- Last gear of a toy's drive; it turns the wheel's axle at 250 rpm. 400,000 a year.
- Distances z run along the axle; mm.
- Axle: a 2.5 mm steel seat from a 3.2 mm collar's shoulder at z -0.2 up to 2.7, knurled from 0.3 on; it then tapers to a 2 mm journal at 3.1. The gear must be driven on by force alone and stop at the shoulder.
- Driver: 10 teeth, module 0.5, 20 degrees, profile shift +0.3, z 0 to 3.55, centre distance 8.5. The ratio is 2.4:1.
- Case: flat face at z -0.3, thrust pad at z 3.2, round wall at radius 6.55.
- The driver's own large wheel passes over at z 3.55.
- Wheel held and motor stalled: 70 N mm, or 11.6 N on one tooth. Nothing slips to relieve it.

This gear sees the highest torque in the train, so its width comes from the stalled tooth. The ratio gives 24 teeth, and a shift of -0.3 balances the driver's. A tooth loaded at its tip bears 11.6 x 0.825 x 6 / (3.1 x 0.757²) = 32 MPa at 3.1 mm wide, half of acetal's yield. The wheel passing over at 3.55 leaves 0.45 mm.

Moulded acetal needs no finishing at this module and runs well on greased plastic. The roots are fully rounded.

The bore is 2.46 mm, a 0.04 mm press on the seat, where the knurl bites. A hub 5.6 mm across stands 0.2 mm below the teeth, so it meets the collar's shoulder and runs 0.1 mm from the case while the teeth keep 0.3. The gate is sunk in a 0.4 mm dimple on the upper face, clear of the passing wheel.

CAD program (CadQuery, mm):

```python
"""Output gear."""

import math
import cadquery as cq

TIGHT = 0.04
GATE_D, GATE_LAND, GATE_SUNK = 0.8, 0.2, 0.4  # a pin gate, the floor round a gate, and the depth of the dimple or relief that takes its vestige
WHEEL_X = (-7.6, -2.6)
MODULE, LARGE_TEETH = 0.5, 24
SHIFT = 0.3
BACKLASH = 0.05
ROOT_ROUND = 0.6 * MODULE  # height of the full-round root between two teeth
GEAR_X, GEAR_TOP = (0, 3.55, 5.5), (3.1, 5.05, 6.7)  # inner and outer faces of the output, second and first wheel; 0.45 lies between them
GEAR_GATE = (3.2, 0)
AXLE_D = 2.5
AXLE_X = (WHEEL_X[0], -3.6, GEAR_X[0] - 0.2, GEAR_TOP[0], 6.8)  # its ends and steps
BEARING_D = 5.6

PRESSURE = math.radians(20)


def half_tooth(teeth, shift, radius):
    """Half the angle that an involute tooth takes up at that radius."""
    involute = lambda a: math.tan(a) - a
    base = MODULE * teeth / 2 * math.cos(PRESSURE)
    thick = MODULE * (math.pi / 2 + 2 * shift * math.tan(PRESSURE)) - BACKLASH
    return thick / (MODULE * teeth) + involute(PRESSURE) - involute(math.acos(min(base / radius, 1)))


def spur(teeth, shift, z0, z1):
    """A spur gear with a tooth on +x and full-round roots. Under the base circle the flanks are parallel."""
    root, tip, base = MODULE * (teeth / 2 - 1.25 + shift), MODULE * (teeth / 2 + 1 + shift), MODULE * teeth / 2 * math.cos(PRESSURE)
    foot = min(root + ROOT_ROUND, base - 0.1)
    middle = (base + tip) / 2

    def at(r, side, n):
        angle = 2 * math.pi * n / teeth + side * half_tooth(teeth, shift, r) * max(base / r, 1)
        return r * math.cos(angle), r * math.sin(angle)

    outline = cq.Workplane("XY", origin=(0, 0, z0)).moveTo(*at(foot, -1, 0))
    for k in range(teeth):
        outline = (
            outline.lineTo(*at(base, -1, k))
            .threePointArc(at(middle, -1, k), at(tip, -1, k))
            .lineTo(*at(tip, 1, k))
            .threePointArc(at(middle, 1, k), at(base, 1, k))
            .lineTo(*at(foot, 1, k))
            .threePointArc(at(root, 0, k + 0.5), at(foot, -1, (k + 1) % teeth))
        )
    return outline.close().extrude(z1 - z0)


def bore(d, z0, z1):
    """A hole with a lead-in at both ends."""
    profile = [(0, z0), (d / 2 + 0.15, z0), (d / 2, z0 + 0.15), (d / 2, z1 - 0.15), (d / 2 + 0.15, z1), (0, z1)]
    return cq.Workplane("XZ").polyline(profile).close().revolve(360, (0, 0), (0, 1))


def gate_dimple(at, face):
    """It sinks a pin gate under a face that runs close to its neighbour."""
    radius, length = GATE_D / 2 + GATE_LAND, 2 * GATE_SUNK
    cone = cq.Solid.makeCone(radius, radius + length * math.tan(math.radians(10)), length, cq.Vector(*at, face - GATE_SUNK))
    return cq.Workplane(obj=cone)


def make_output_gear():
    """Its z runs along the axle, away from the wheel. At the stalled 11.6 N a tooth's root bears 32 MPa, half of what acetal yields at."""
    ends = AXLE_X[2], GEAR_TOP[0]
    boss = cq.Workplane("XY", origin=(0, 0, ends[0])).circle(BEARING_D / 2).extrude(GEAR_X[0] - ends[0])
    return (
        spur(LARGE_TEETH, -SHIFT, GEAR_X[0], GEAR_TOP[0])
        .union(boss)
        .cut(bore(AXLE_D - TIGHT, *ends))
        .cut(gate_dimple(GEAR_GATE, GEAR_TOP[0]))
    )


result = make_output_gear()
```
